This housing joins a multicopter's motor to its arm and shelters the speed controller from spray; 800 are needed a year. With the rotor axis and the arm's axis as datum, a 30 mm arm tube ends 47 mm from the rotor axis, and the motor's 56 mm flange seats 20 mm above the arm's axis, with four M4 threads on a 40 mm circle in line with and square to the arm, a 30 mm pilot 1.5 mm deep, a shaft end with an 18 mm clip below it, and phase wires in a grommet 36 mm outboard; its 92 mm bell turns 2.5 mm above the seat. A controller of 52 x 42 x 16 mm comes in from below on a round 92 mm cover with four M3 screws on an 83 mm circle, and the motor lifts with 140 N, turns against 5.2 N m and must stay upright on the tube.

Eight hundred a year with this many accurate seats suit milling from 6061 better than a casting that would still need machining.

The body has the bell's diameter, 92 mm. Its wall is 1.5 mm and its roof 2.5 mm. The motor rests on its flange alone: the pilot's recess is 1.7 mm deep, so the pilot only centres, and the thin ring left under it carries nothing. A 21 mm hole clears the shaft's clip.

The neck grips 43 mm of tube. Thrust acts 47 mm beyond that seat, which puts 140 N x 90 / 43 = 0.29 kN on its end near the motor and 0.15 kN on its mouth. A 1.5 mm saw cut and two M4 screws close the neck on the tube, and a rivet through its top keeps the motor upright.

The inside is open below, so the controller goes in with its cover. Inner corners round the screw bosses have an 8.5 mm radius, for a stout cutter.

CAD program (FreeCAD, mm):

```python
"""Motor pod."""

import math
import FreeCAD as App
import Part
from FreeCAD import Vector


class Bore:
    def __init__(self, at, along, d, depth, thread=0, pitch=0):  # thread: tapped depth; pitch: if fine
        self.at = Vector(*at)
        self.along = along
        self.d = d
        self.depth = depth
        self.thread = thread
        self.pitch = pitch


PITCH = {3: 0.5, 4: 0.7, 5: 0.8, 6: 1}  # ISO coarse threads
CLEAR = {3: 3.4, 4: 4.5, 5: 5.5}  # clearance holes
UP = Vector(0, 0, 1)
DOWN = Vector(0, 0, -1)
PLUS_X = Vector(1, 0, 0)
BOTH = (1, -1)
LEAD_IN = 0.5
SLIP = 0.15  # clearance of a seat over its drawn tube


def sin(angle):
    return math.sin(math.radians(angle))


def cos(angle):
    return math.cos(math.radians(angle))


def tan(angle):
    return math.tan(math.radians(angle))


def polar(radius, angle):
    return radius * cos(angle), radius * sin(angle)


SHEET = 2
ARM_D = 30
ARM_FIT = ARM_D + SLIP
RIVET_HOLE = 3.3
POD_D, POD_WALL, POD_BOTTOM, POD_TOP, POD_ROOF = 92, 1.5, -18.5, 20, 2.5
NECK_D, NECK_END, NECK_ROOT, NECK_SEAT, NECK_LUG_Y, NECK_LUG_Z = 34, -90, -48, -47, 25, 8
PINCH_X, PINCH_Y, PINCH_SEAT, POD_SLIT, POD_SAW_D, POD_SAW_AT = (-83, -69), 20.5, -7, 1.5, 40, (-66, 33.5)
POD_RIVET_X = -60  # it clocks the motor on the tube
COVER_SCREW_R = 41.5
MOTOR_PCD, PILOT_D, PILOT_H, PHASE_X, PHASE_HOLE, GROMMET_SEAT_D = 40, 30, 1.5, 36.25, 12, 16.5
PILOT_RECESS = PILOT_H + 0.2  # the pilot only centres the motor, which seats on its flange


def line(start, end):
    return Part.LineSegment(start, end).toShape()


def short_arc(start, end, centre):
    """The arc of less than half a turn from start to end."""
    middle = (start - centre) + (end - centre)
    middle.normalize()
    return Part.Arc(start, centre + middle * (start - centre).Length, end).toShape()


def rod(at, along, d, length):
    return Part.makeCylinder(d / 2, length, Vector(*at), along)


def lead_in(mouth, along, d, size=LEAD_IN):
    """The cone that chamfers the mouth of a bore."""
    return Part.makeCone(d / 2 + size, d / 2 - size, 2 * size, Vector(*mouth), along)


def core_d(hole):
    return round(hole.d - (hole.pitch or PITCH[hole.d]), 1) if hole.thread else hole.d


def drill(part, holes):
    """Drilled holes with their points; a thread is drawn at its major diameter."""
    for hole in holes:
        r = core_d(hole) / 2
        part = part.cut(rod(hole.at, hole.along, 2 * r, hole.depth))
        part = part.cut(Part.makeCone(r, 0, r / tan(59), hole.at + hole.along * hole.depth, hole.along))
        if hole.thread:
            part = part.cut(rod(hole.at, hole.along, hole.d, hole.thread))
    return part


def bolt_circle(diameter, first=45):
    return [polar(diameter / 2, first + 90 * k) for k in range(4)]


def rivet_holes(x, d):
    return [Bore((x, 0, z * d / 2), Vector(0, 0, -z), RIVET_HOLE, 5) for z in BOTH]


COVER_SCREWS = bolt_circle(2 * COVER_SCREW_R)
POD_CEILING = POD_TOP - POD_ROOF
POD_COVER_HOLES = [Bore((x, y, POD_BOTTOM), UP, 3, 11, 8.5) for x, y in COVER_SCREWS]
POD_PINCH_HOLES = [Bore((x, PINCH_Y, PINCH_SEAT), UP, 4, 25, 22) for x in PINCH_X]
POD_PINCH_CLEAR = [Bore((x, PINCH_Y, PINCH_SEAT), UP, CLEAR[4], -PINCH_SEAT - POD_SLIT / 2) for x in PINCH_X]
POD_MOTOR_HOLES = [Bore((x, y, POD_TOP), DOWN, CLEAR[4], POD_ROOF + 1) for x, y in bolt_circle(MOTOR_PCD, 0)]
POD_PHASE_HOLES = [Bore((PHASE_X, 0, POD_TOP), DOWN, PHASE_HOLE, POD_ROOF + 1)]
POD_RIVET_HOLES = rivet_holes(POD_RIVET_X, NECK_D)[:1]
POD_SHAFT_HOLE, POD_CABLE_HOLE, PINCH_HEAD_HOLE = 21, 25, 8


def pod_plan():
    """The round pod with its neck, which meets it in two fillets."""
    radius, corner = POD_D / 2, 8.5
    low_y, high_y = -NECK_D / 2 - corner, NECK_LUG_Y + corner
    low = Vector(-math.sqrt((radius + corner) ** 2 - low_y ** 2), low_y, 0)
    high = Vector(-math.sqrt((radius + corner) ** 2 - high_y ** 2), high_y, 0)
    low_neck, high_neck = Vector(low.x, -NECK_D / 2, 0), Vector(high.x, NECK_LUG_Y, 0)
    low_pod, high_pod = low * (radius / (radius + corner)), high * (radius / (radius + corner))
    low_end, high_end = Vector(NECK_END, -NECK_D / 2, 0), Vector(NECK_END, NECK_LUG_Y, 0)
    return Part.Face(Part.Wire([
        line(low_end, low_neck),
        short_arc(low_neck, low_pod, low),
        Part.Arc(low_pod, Vector(radius, 0, 0), high_pod).toShape(),
        short_arc(high_pod, high_neck, high),
        line(high_neck, high_end),
        line(high_end, low_end),
    ]))


def pod_room():
    """The round room, filleted around the bosses of the cover screws."""
    radius, boss, corner = POD_D / 2 - POD_WALL, 7.5 / 2, 8.5
    inner = radius - corner
    spread = math.degrees(math.acos(
        (inner ** 2 + COVER_SCREW_R ** 2 - (boss + corner) ** 2) / (2 * inner * COVER_SCREW_R)))
    edges = []
    for x, y in COVER_SCREWS:
        screw = Vector(x, y, 0)
        angle = math.degrees(math.atan2(y, x))
        first = Vector(*polar(inner, angle - spread))
        last = Vector(*polar(inner, angle + spread))
        first_wall = Vector(*polar(radius, angle - spread))
        last_wall = Vector(*polar(radius, angle + spread))
        next_wall = Vector(*polar(radius, angle + 90 - spread))
        first_boss = screw + (first - screw) * (boss / (boss + corner))
        last_boss = screw + (last - screw) * (boss / (boss + corner))
        edges += [
            short_arc(first_wall, first_boss, first),
            short_arc(first_boss, last_boss, screw),
            short_arc(last_boss, last_wall, last),
            short_arc(last_wall, next_wall, Vector(0, 0, 0)),
        ]
    return Part.Face(Part.Wire(edges))


def neck_section():
    """The tube clamp seen from its mouth: round, with a lug for the pinch screws."""
    touch = math.degrees(math.atan2(NECK_LUG_Z, NECK_LUG_Y) + math.acos(NECK_D / 2 / math.hypot(NECK_LUG_Y, NECK_LUG_Z)))
    top = Vector(NECK_END, *polar(NECK_D / 2, touch))
    bottom = Vector(NECK_END, *polar(NECK_D / 2, -touch))
    lug_bottom = Vector(NECK_END, NECK_LUG_Y, -NECK_LUG_Z)
    lug_top = Vector(NECK_END, NECK_LUG_Y, NECK_LUG_Z)
    return Part.Face(Part.Wire([
        Part.Arc(top, Vector(NECK_END, -NECK_D / 2, 0), bottom).toShape(),
        line(bottom, lug_bottom),
        line(lug_bottom, lug_top),
        line(lug_top, top),
    ]))


def saw_cut():
    x, y = POD_SAW_AT
    r, z = POD_SAW_D / 2, -POD_SLIT / 2
    near_end, far_end = Vector(NECK_END, y - r, z), Vector(NECK_END, y + r, z)
    near, far = Vector(x, y - r, z), Vector(x, y + r, z)
    face = Part.Face(Part.Wire([
        line(near_end, near),
        Part.Arc(near, Vector(x + r, y, z), far).toShape(),
        line(far, far_end),
        line(far_end, near_end),
    ]))
    return face.extrude(UP * POD_SLIT)


pod = pod_plan().translated(UP * POD_BOTTOM).extrude(UP * (POD_TOP - POD_BOTTOM))
pod = pod.cut(Part.makeBox(NECK_ROOT - NECK_END, POD_D, POD_TOP - POD_BOTTOM, Vector(NECK_END, -POD_D / 2, POD_BOTTOM)))
pod = pod.fuse(neck_section().extrude(PLUS_X * (NECK_ROOT - NECK_END))).removeSplitter()
pod = pod.cut(pod_room().translated(UP * POD_BOTTOM).extrude(UP * (POD_CEILING - POD_BOTTOM)))
pod = pod.cut(rod((NECK_END, 0, 0), PLUS_X, ARM_FIT, NECK_SEAT - NECK_END))
pod = pod.cut(lead_in((NECK_END, 0, 0), PLUS_X, ARM_FIT))
pod = pod.cut(rod((NECK_SEAT, 0, 0), PLUS_X, POD_CABLE_HOLE, 6))
pod = pod.cut(rod((0, 0, POD_TOP), DOWN, PILOT_D, PILOT_RECESS))
pod = pod.cut(rod((0, 0, POD_TOP), DOWN, POD_SHAFT_HOLE, POD_ROOF))
pod = pod.cut(rod((PHASE_X, 0, POD_TOP), DOWN, GROMMET_SEAT_D, POD_ROOF - SHEET))
pod = pod.cut(saw_cut())
for x in PINCH_X:
    pod = pod.cut(rod((x, PINCH_Y, PINCH_SEAT), DOWN, PINCH_HEAD_HOLE, 12))
pod = drill(pod, POD_COVER_HOLES + POD_PINCH_HOLES + POD_PINCH_CLEAR + POD_MOTOR_HOLES + POD_PHASE_HOLES + POD_RIVET_HOLES)

result = pod.removeSplitter()
Part.show(result)
```
